The back of a small outdoor antenna tracker is an opening 48 mm wide and 57 high, with 43 mm between its side walls. The cover closes it, carries the main circuit board and is the user's panel. Heights are from the bottom edge, sides as seen from outside. The opening's top corners are chamfered 1 mm, and ledges in its four corners hold M2.5 threads, 6.5 mm deep, 20.2 mm each side of centre, at 3.7 and 53.3. The board has M2 clearance holes 18.5 mm each side of centre, at 22.5 and 45.5. Parts on its outer side rise 5.3 mm (display, picture 22 x 11, centred at 42), 9.5 (two keys, 17 mm each side, at 34.5), 10.7 (XT30) and 8.5 (pin headers). The sockets lie at 15.5: XT30, 10.2 x 5.2, 14.9 right; two pins 5 right; four pins 5 left; three pins 16.2 left, all at 2.54 mm for servo plugs with a keying rib. Users lay the unit on its back. 500 are needed a year.

I mill the cover from 6061-T6 in two clampings, outer face first, then tumble it. Posts and plate are one piece, so the board needs no loose spacers.

Four posts, 6 mm high, clear the 5.3 mm display by 0.7. With a 3 mm plate the keys then stand 0.5 mm proud, where a finger finds them. The posts' outer sides come within 0.2 mm of the walls and guide the cover in.

The corners are pads 5.5 mm thick. They take the sunk heads of four M2.5 screws and stand 0.8 mm beyond the XT30, so the unit lies on its pads and not on its keys.

The display opening is 24 x 13 mm, with a 1.5 mm recess for a clear window. Each socket opening is 0.5 mm larger all round, and those for servo plugs have a notch for the rib.

The part in build123d (millimetres):

```python
"""Rear cover. Its inner face lies on z = 0, y runs up from the bottom edge, and x to the right as seen from outside."""

import math
from build123d import *

TAP_DRILL = {2: 1.6, 2.5: 2.05, 3: 2.5}
DRILL_PAST = 1.5  # the tap drill goes this much deeper than the thread
DRILL_POINT = 140
BASE_R = 24
DECK_Z = 57
BLEND_R = 4  # between the pads and the plate
DECK_CHAMFER = 1
COVER_T, PAD_T, PAD_W = 3, 5.5, 7.5
FOOT_PAD_H, TOP_PAD_H, PAD_CORNER = 7, 9, 2
COVER_SCREW_X, COVER_SCREW_INSET, COVER_HOLE_D, COVER_CBORE_D, COVER_CBORE_H = 20.2, 3.7, 2.9, 5, 2.7
POST_D, POST_H, POST_X, POST_ZS = 5.6, 6, 18.5, (22.5, 45.5)
DISPLAY_Z, OPENING, OPENING_R = 42, (24, 13), 1.6
WINDOW, WINDOW_T, WINDOW_R, WINDOW_GAP = (28, 17), 1.5, 2.5, 0.2
KEY_X, KEY_Z, KEY_HOLE_D = 17, 34.5, 4.2  # beside the display, away from the plugs
SOCKET_Z, SOCKET_GAP, SOCKET_CORNER = 15.5, 0.5, 1.1
SOCKET_NOTCH_D = 2.2  # takes the rib that keys a servo plug
PIN_PITCH = 2.54
SERIES = {"PH": (2, 3.9, 4.5, 6), "ZH": (1.5, 3, 3.5, 4.5), "XT30": (5, 5.2, 5.2, 10.7),  # pitch, width beyond the pins, depth, height
          "pins": (PIN_PITCH, PIN_PITCH, PIN_PITCH, PIN_PITCH)}
PANEL_SOCKETS = {"supply": ("XT30", 2, -14.9), "video": ("pins", 2, -5), "telemetry": ("pins", 4, 5), "CAN": ("pins", 3, 16.2)}  # series, ways, distance to the left of centre as seen from outside
UNDER = (Align.CENTER, Align.CENTER, Align.MAX)


def both_sides(*points):
    return [(side * x, y) for x, y in points for side in (1, -1)]


LOW_COVER_SCREWS = both_sides((COVER_SCREW_X, COVER_SCREW_INSET))
HIGH_COVER_SCREWS = both_sides((COVER_SCREW_X, DECK_Z - COVER_SCREW_INSET))
POSTS = both_sides(*[(POST_X, z) for z in POST_ZS])
KEYS = both_sides((KEY_X, KEY_Z))
THREAD_DEPTH = {"shell": 5.5, "tray": 6.5, "cover": 6.5, "post": 5.5, "neck": 6.5, "plate": 7}


def outline(corners):
    """A polygon through (x, y, radius), each corner rounded by its own radius."""
    with BuildSketch() as sketch:
        Polygon(*[c[:2] for c in corners], align=None)
        for x, y, radius in corners:
            if radius:
                fillet(sketch.vertices().sort_by_distance((x, y, 0))[0], radius)
    face = sketch.faces()[0]
    return Sketch([face if face.normal_at().Z > 0 else -face])


def symmetric(half):
    """The outline whose right half runs through these corners, from the bottom up."""
    return outline(half + [(-x, y, radius) for x, y, radius in reversed(half)])


def turned(profile):
    """A solid of revolution about z through (radius, z)."""
    with BuildPart() as part:
        with BuildSketch(Plane.XZ):
            Polygon(*profile, align=None)
        revolve(axis=Axis.Z)
    return part.part


def blind_hole(d, depth, drill):
    """A tapped or reamed hole that runs down from the origin and ends in the point of its drill."""
    end = depth + DRILL_PAST
    tip = end + drill / 2 / math.tan(math.radians(DRILL_POINT / 2))
    return turned([(0, 0), (d / 2, 0), (d / 2, -depth), (drill / 2, -depth), (drill / 2, -end), (0, -tip)])


def tapped(size, depth):
    return blind_hole(size, depth, TAP_DRILL[size])


def from_below(z):
    return Location((0, 0, z), (180, 0, 0))


def at(points, place=Location()):
    """The place, shifted to each (x, y)."""
    return [Pos(x, y) * place for x, y in points]


def socket_size(series, ways):
    pitch, ends, depth, height = SERIES[series]
    return (ways - 1) * pitch + ends, depth, height


def cover_field():
    """The cross between the cover's corner pads, running out past its edges."""
    x, low, high, past = BASE_R - PAD_W, FOOT_PAD_H, DECK_Z - TOP_PAD_H, 3 * BLEND_R
    return symmetric([(x, -past, 0), (x, low, PAD_CORNER), (BASE_R + past, low, 0), (BASE_R + past, high, 0), (x, high, PAD_CORNER), (x, DECK_Z + past, 0)])


with BuildPart() as cover:
    with BuildSketch():
        add(symmetric([(BASE_R, 0, 0), (BASE_R, DECK_Z - DECK_CHAMFER, 0), (BASE_R - DECK_CHAMFER, DECK_Z, 0)]))
    extrude(amount=PAD_T)
    with BuildPart(mode=Mode.SUBTRACT) as field:  # leaves four blended pads that guard the display, the keys and the sockets
        with BuildSketch(Plane.XY.offset(COVER_T)):
            add(cover_field())
        extrude(amount=2 * BLEND_R)
        fillet(field.edges().group_by(Axis.Z)[0], BLEND_R)
    with Locations(*POSTS):  # they carry the board and guide the cover in between the walls
        Cylinder(POST_D / 2, POST_H, align=UNDER)
    with Locations(*at(POSTS, from_below(-POST_H))):
        add(tapped(2, THREAD_DEPTH["post"]), mode=Mode.SUBTRACT)
    with Locations(*at(LOW_COVER_SCREWS + HIGH_COVER_SCREWS, Pos(Z=PAD_T))):
        CounterBoreHole(COVER_HOLE_D / 2, COVER_CBORE_D / 2, COVER_CBORE_H, PAD_T)
    with BuildSketch():  # openings for display, keys and sockets
        with Locations((0, DISPLAY_Z)):
            RectangleRounded(*OPENING, OPENING_R)
        with Locations(*KEYS):
            Circle(KEY_HOLE_D / 2)
        for series, ways, x in PANEL_SOCKETS.values():
            width, depth, _ = socket_size(series, ways)
            with Locations((-x, SOCKET_Z)):
                RectangleRounded(width + 2 * SOCKET_GAP, depth + 2 * SOCKET_GAP, SOCKET_CORNER)
                if series == "pins":
                    with Locations(((PIN_PITCH - width) / 2, depth / 2 + SOCKET_GAP)):
                        Circle(SOCKET_NOTCH_D / 2)
    extrude(amount=COVER_T, mode=Mode.SUBTRACT)
    with BuildSketch(Plane.XY.offset(COVER_T - WINDOW_T)):
        with Locations((0, DISPLAY_Z)):
            RectangleRounded(WINDOW[0] + 2 * WINDOW_GAP, WINDOW[1] + 2 * WINDOW_GAP, WINDOW_R + WINDOW_GAP)
    extrude(amount=PAD_T, mode=Mode.SUBTRACT)

result = cover.part
```
